A small rotary unit is tilted by hand and clamped between two uprights on a moving table. This is the front one. Datum: the tilt's pivot axis.

- Table: its top is 95 mm below the axis and 8 mm thick, with holes for M5 screws from below at 5 and 33 mm to the right, 5 mm out from the unit's side.
- The unit's flat side bears M5 threads on the pivot and 33 mm from it. The second point swings from level with the pivot, on the right, to 60 degrees below. Both take 10 mm washers.
- The other upright has the end stops.
- With the unit level, its turning platter is 46 mm right of the axis.
- The unit and part weigh 2.9 kg. When the table hits its buffers with no other load on it, this upright takes about 270 N across its face at the pivot.
- 600 a year.

The table's screws enter the foot edgewise, and that sets the thickness: 10 mm leaves 2.5 mm beside each M5 thread. It is also strong enough. 270 N at 95 mm is 26 N m, and over 50 x 10² / 6 that gives 31 MPa.

I mill it from 6061 plate, 50 mm wide and 103 mm high. It ends 44 mm right of the pivot, 2 mm short of the platter. On the left it reaches 6 mm, just enough to back a 10 mm washer.

The pivot hole is 5.3 mm. The clamp screw runs in an arc slot of the same width at 33 mm radius. The slot sweeps 90 degrees, 30 more than the travel, so at the level end the screw meets the stop in the other upright and never this slot's end. The upper corners are rounded by 2 mm.

CAD program (CadQuery, mm):

```python
"""Front cheek, drawn flat: the pivot axis is z, through the origin, and y is up."""

import math

import cadquery as cq

PITCH = {3: 0.5, 4: 0.7, 5: 0.8, 6: 1.0, 8: 1.25}
Y_WING_TOP = 36
Y_SEAT = 132
TABLE_T = 8
TABLE_Z = Y_SEAT + Y_WING_TOP
TABLE_TOP = TABLE_Z + TABLE_T
PIVOT = (-74.5, 135, 271)
CHEEK_W, CHEEK_T, CHEEK_LEFT, CHEEK_ABOVE, CHEEK_SCREWS = 50, 10, 6, 8, (5, 33)
SLOT_R, SLOT_W, SLOT_SWEEP = 33, 5.3, 90


def polar(radius, angle):
    return (radius * math.cos(math.radians(angle)), radius * math.sin(math.radians(angle)))


def tap(body, size, plane, spots, depth):
    """Blind threads, with the core hole three pitches deeper."""
    body = body.copyWorkplane(plane).pushPoints(spots).hole(size, depth)
    return (
        body.copyWorkplane(plane)
        .pushPoints(spots)
        .hole(size - PITCH[size], depth + 3 * PITCH[size])
    )


sweep = SLOT_SWEEP
inner, outer = SLOT_R - SLOT_W / 2, SLOT_R + SLOT_W / 2

foot = TABLE_TOP - PIVOT[2]
plate = (
    cq.Workplane("XY")
    .box(CHEEK_W, CHEEK_ABOVE - foot, CHEEK_T, centered=(False, False, True))
    .translate((-CHEEK_LEFT, foot, 0))
    .edges("|Z and >Y")
    .fillet(2)
)
plate = (
    plate.moveTo(outer, 0)
    .threePointArc(polar(outer, -sweep / 2), polar(outer, -sweep))
    .threePointArc(
        (
            polar(SLOT_R, -sweep)[0] + polar(SLOT_W / 2, -sweep - 90)[0],
            polar(SLOT_R, -sweep)[1] + polar(SLOT_W / 2, -sweep - 90)[1],
        ),
        polar(inner, -sweep),
    )
    .threePointArc(polar(inner, -sweep / 2), (inner, 0))
    .threePointArc((SLOT_R, SLOT_W / 2), (outer, 0))
    .close()
    .moveTo(0, 0)
    .circle(SLOT_W / 2)
    .cutThruAll()
)
plate = tap(
    plate, 5, cq.Workplane("XZ", origin=(0, foot, 0)), [(x, 0) for x in CHEEK_SCREWS], 12
)

result = plate
```
